- Encloses a servo motor that stands on a linear actuator in a workshop where chips fall.
- It stands on a mount 83 x 69 mm. From the motor's axis, the mount reaches 33.5 mm forward and 49.5 mm back. It has M3 threads 3.5 mm in from each corner.
- Motor: 60 mm square with its corners rounded to a 79 mm circle, top 114.5 mm above the mount. Under it lies a spacer 12.5 mm thick, 60 mm square with 5.25 mm corner radii. Plugs and their screws stand out 11 mm from its rear face.
- A flat lid closes the top and has holes above the same four threads.
- Three leads, up to 6 mm thick, leave at the rear foot through a rubber grommet. It needs an opening 38 mm wide and 13 mm high, open downward so that the leads can stay plugged in.
- Height limit: 145 mm above the mount.
- The motor cools through its flange. No load but handling.
- 1,500 a year; tooling at most 6,000 euros.

A folded sheet box would need seams and brackets. A hollow 6063 extrusion is closed all round, and its die suits 1,500 a year. It is sawn to 115.5 mm, which clears the motor by 1 mm, and anodised.

The walls are 1.8 mm. That leaves 1.7 mm in front of the motor and 17.7 mm behind it for plugs and bending leads.

Each inside corner has a rib with an open port, 3.4 mm wide, in the profile. Long M3 screws pass from the lid down these ports into the mount and clamp lid and cover together, so the cover needs no drilling or threads.

The ribs reach 6.5 mm along each wall (`COVER_RIB`). The two front ones so pass the corners of the motor's spacer with 0.8 mm of room, at the edges of the ports' mouths, and still hold the screws' ports. Ribs of 7.3 mm would leave only 0.3 mm. An extruded profile varies by more than that, so some covers would jam on the spacer.

The only milled feature is the notch in the rear foot, 38 × 13 mm with 4 mm corner radii. It is open at the bottom, so the cover slides down over the grommet with the leads connected.

There are no vents, because chips would get in. The motor's temperature is to be tested.

CAD program (build123d, mm):

```python
"""Motor cover."""

import math
from build123d import *

TOWER_L, TOWER_W, TOWER_R = 83, 69, 2.5
COVER_H = 115.5
LID_SCREW_IN = 3.5
FRONT = -33.5  # the mount's front, from the motor's axis
REAR = FRONT + TOWER_L
COVER_T = 1.8
COVER_RIB = 6.5  # along each wall; the front ribs clear the corners of the motor's spacer by 0.8
NOTCH_W = 38
NOTCH_H = 13
NOTCH_R = 4
CLEARANCE = {2: 2.2, 3: 3.4, 4: 4.5, 5: 5.5}


def four(x, y, z):
    return [(i * x, j * y, z) for i, j in ((1, 1), (-1, 1), (-1, -1), (1, -1))]


def lid_screws(z):
    return [(x + (FRONT + REAR) / 2, y, z) for x, y, _ in four(TOWER_L / 2 - LID_SCREW_IN, TOWER_W / 2 - LID_SCREW_IN, z)]


def box(u0, u1, v0, v1, r=0):
    return [(u0, v0, r), (u1, v0, r), (u1, v1, r), (u0, v1, r)]


def flipped(corners):
    return [(-u, v, r) for u, v, r in reversed(corners)]


def symmetric(half):
    return half + flipped(half)


def cover_room():
    """The inside of the motor cover: a rib in each corner holds an open screw port."""
    corners, half = [], CLEARANCE[3] / 2
    for (x, y, _), angle in zip(lid_screws(0), (45, 135, 225, 315)):
        port, out = Vector(x, y), Vector(1, 0).rotate(Axis.Z, angle)
        along, foot = out.rotate(Axis.Z, 90), COVER_RIB / math.sqrt(2)
        mouth = port + out * ((LID_SCREW_IN - COVER_T) * math.sqrt(2) - foot)
        way = [(mouth - along * foot, 1), (mouth - along * half, 0.4), (port + (out - along) * half, half - 0.1),
               (port + (out + along) * half, half - 0.1), (mouth + along * half, 0.4), (mouth + along * foot, 1)]
        corners += [(p.X, p.Y, r) for p, r in way]
    return corners


TOWER = box(FRONT, REAR, -TOWER_W / 2, TOWER_W / 2, TOWER_R)
NOTCH = symmetric([(NOTCH_W / 2, 0, 0), (NOTCH_W / 2, NOTCH_H, NOTCH_R)])


def outline(corners, plane=Plane.XY):
    """A sketch through the corners, each rounded by its radius."""
    with BuildSketch(plane) as sketch:
        Polygon(*[corner[:2] for corner in corners], align=None)
        for u, v, *radius in corners:
            if any(radius):
                fillet(sketch.vertices().sort_by_distance((u, v, 0))[0], radius[0])
    return sketch.sketch


with BuildPart() as cover:
    extrude(outline(TOWER), COVER_H)
    extrude(outline(cover_room()), COVER_H, mode=Mode.SUBTRACT)
    extrude(outline(NOTCH, Plane.YZ.offset(REAR)), -COVER_T, mode=Mode.SUBTRACT)

result = cover.part
```
